- Holds the shaft from which two linear actuators tilt a robot's torso forward and back.
- Datum: shaft axis along x, at mid-length.
- Back plate: a flat face 28 mm behind the axis, with M6 clearance holes at x ±24, z −8 and +22.
- Shaft: 12 f7, 126 long, with a recess at mid-length for an M4 set screw on the side away from the plate. It must come out with a key.
- Actuators: tail lugs 15.8 wide, centred at x ±55, and free to swing. Their cases are 45 wide and start 11.5 below the axis.
- Load: 2.4 kN peak from each actuator, up or down.
- Indoors, dry; 4 a year.

The cases reach in to x = 32.5, so the block's body stops at ±31. From there only round arms of 21 mm carry on to ±47, which leaves 0.1 mm beside each lug. Their 10.5 mm radius passes 1 mm above the cases.

One piece milled from 7075-T6 lets the 12 mm hole run through all 94 mm in line. An arm's root sees 2.4 kN × 24 mm on about 812 mm³, or 71 MPa.

The load acts 28 mm off the plate: 4.8 × 28 = 134 N·m. The foot runs from z −15 to +29, so whichever pair of screws is pulled has 37 mm to the far edge. That is 1.8 kN a screw, easy for an M6 in a 10 mm thread. The front slopes down from the upper edge to the shaft, because metal in front of it would carry little. An M4 thread at mid-length takes the set screw.

CAD program (FreeCAD, mm):

```python
"""Tail block. The origin lies on the waist's pitch axis, at mid-length of the shaft, whose own axis is at y = 56, z = 247; the back plate is toward +y."""

import math
import FreeCAD as App
import Part
from FreeCAD import Vector

PITCH = {3: 0.5, 4: 0.7, 5: 0.8, 6: 1.0, 8: 1.25, 10: 1.5}
TAP_DRILL = {3: 2.5, 4: 3.3, 5: 4.2, 6: 5.0, 8: 6.8, 10: 8.5}
LEAD_IN = 0.4  # chamfer on seats and spigots
PIN_D = 12
END_PLAY = 0.1  # on each side of what swings in a fork
TAIL_R, TAIL_W = 10.5, 15.8
WAIST_X, WAIST_TAIL = 55, (56, 247)  # y, z from the waist's pitch axis
TAIL_END = TAIL_W / 2 + END_PLAY
BACK_T = 7.94
FRAME_BACK = 96
X, Y = Vector(1, 0, 0), Vector(0, 1, 0)


def tangent_point(corner, side):
    """Where a line from a corner (y, z) touches the tail's circle; side: 1 or -1, the way round from the corner."""
    dy, dz = corner[0] - WAIST_TAIL[0], corner[1] - WAIST_TAIL[1]
    a = math.atan2(dz, dy) + side * math.acos(TAIL_R / math.hypot(dy, dz))
    return WAIST_TAIL[0] + TAIL_R * math.cos(a), WAIST_TAIL[1] + TAIL_R * math.sin(a)


def tapped(point, way, size, depth):
    """A blind thread; under it the tap drill runs on for two and a half pitches."""
    core, run_on = TAP_DRILL[size] / 2, 2.5 * PITCH[size]
    thread = Part.makeCylinder(size / 2, depth, point, way)
    drill = Part.makeCylinder(core, run_on, point + way * depth, way)
    tip = Part.makeCone(core, 0, core / math.tan(math.radians(59)), point + way * (depth + run_on), way)
    return thread.multiFuse([drill, tip])


TAIL_BLOCK_BOLTS = [(x, WAIST_TAIL[1] + dz) for x in (-24, 24) for dz in (-8, 22)]
BACK_Y = FRAME_BACK - 8 - BACK_T / 2

half, z = WAIST_X - TAIL_END, WAIST_TAIL[1]

# block, with its sloping sides tangent to the tail
corners = [(BACK_Y, z - 15), (BACK_Y, z + 29), (BACK_Y - 16, z + 29)]
profile = [tangent_point(corners[0], -1), *corners, tangent_point(corners[-1], 1)]
points = [Vector(-31, u, v) for u, v in profile]
block = Part.Face(Part.makePolygon(points + points[:1])).extrude(X * 62)
tail = Part.makeCylinder(TAIL_R, 2 * half, Vector(-half, *WAIST_TAIL), X)
block = tail.fuse(block)

# bolts of the back plate
for bx, bz in TAIL_BLOCK_BOLTS:
    block = block.cut(tapped(Vector(bx, BACK_Y, bz), -Y, 6, 10))

# M4 set screw, from the front into the shaft's bore
lock_depth = TAIL_R - PIN_D / 2 + 0.5
block = block.cut(Part.makeCylinder(4 / 2, lock_depth + 1, Vector(0, WAIST_TAIL[0] - TAIL_R - 1, z), Y))

# H7 bore for the shaft, with a lead-in at +x
bore = Part.makeCylinder(PIN_D / 2, 2 * half - LEAD_IN + 1, Vector(half - LEAD_IN, *WAIST_TAIL), -X)
lead = Part.makeCone(PIN_D / 2 + LEAD_IN, PIN_D / 2, LEAD_IN, Vector(half, *WAIST_TAIL), -X)
block = block.cut(bore.fuse(lead))

result = block
Part.show(result)
```
